The control surfaces of a survey drone turn on straight 2 mm stainless wires. Each wire passes through seven supports of sintered nylon, three on fixed parts and four on the moving surface, and there are four surfaces. That makes 4,200 bearing points a year.

The nylon has bores of 3.2 mm, each 3 mm long, and they aren't accurate enough to run on or to line up with each other. Design what goes in them. The wire must push through all seven from one end by hand, and the surface mustn't rattle. The worst point takes 93 N from the servo's link, and the surfaces turn slowly, by up to ±25°. There is some dust and rain, and nobody will oil it.

Seven rough bores in a row can't be lined up by machining, so the bush is bonded in with the wire already in place, and the wire does the lining up. For that it is 3 mm outside in the 3.2 mm bore, which leaves 0.1 mm all round for glue.

It is turned from brass C360, which cuts cleanly at this size and runs on stainless wire without oil. The bore is reamed to 2.03 mm: free enough to push the wire through, with 0.03 mm of play. A 0.2 mm chamfer at both ends of the bore guides the wire's point, and lets the bush go in either way round.

It is 3 mm long, like its seat. Between the chamfers 2.6 mm bear, so 93 N gives 93 / (2 x 2.6) = 18 MPa.

The part in build123d (millimetres):

```python
"""Hinge bush."""

from collections import namedtuple
from functools import cache
from build123d import *

Bush = namedtuple("Bush", "pin d length play")
HINGE_BUSH = Bush(2, 3, 3, 0.03)
BUSH_CHAMFER = 0.2


@cache
def bush(sizes):
    """Along y from its origin."""
    with BuildPart() as sleeve:
        with BuildSketch(Plane.XZ):
            Circle(sizes.d / 2)
            Circle((sizes.pin + sizes.play) / 2, mode=Mode.SUBTRACT)
        extrude(amount=-sizes.length)
        chamfer(sleeve.edges().filter_by(GeomType.CIRCLE).sort_by(SortBy.RADIUS)[:2], BUSH_CHAMFER)
    return sleeve.part


result = bush(HINGE_BUSH)
```
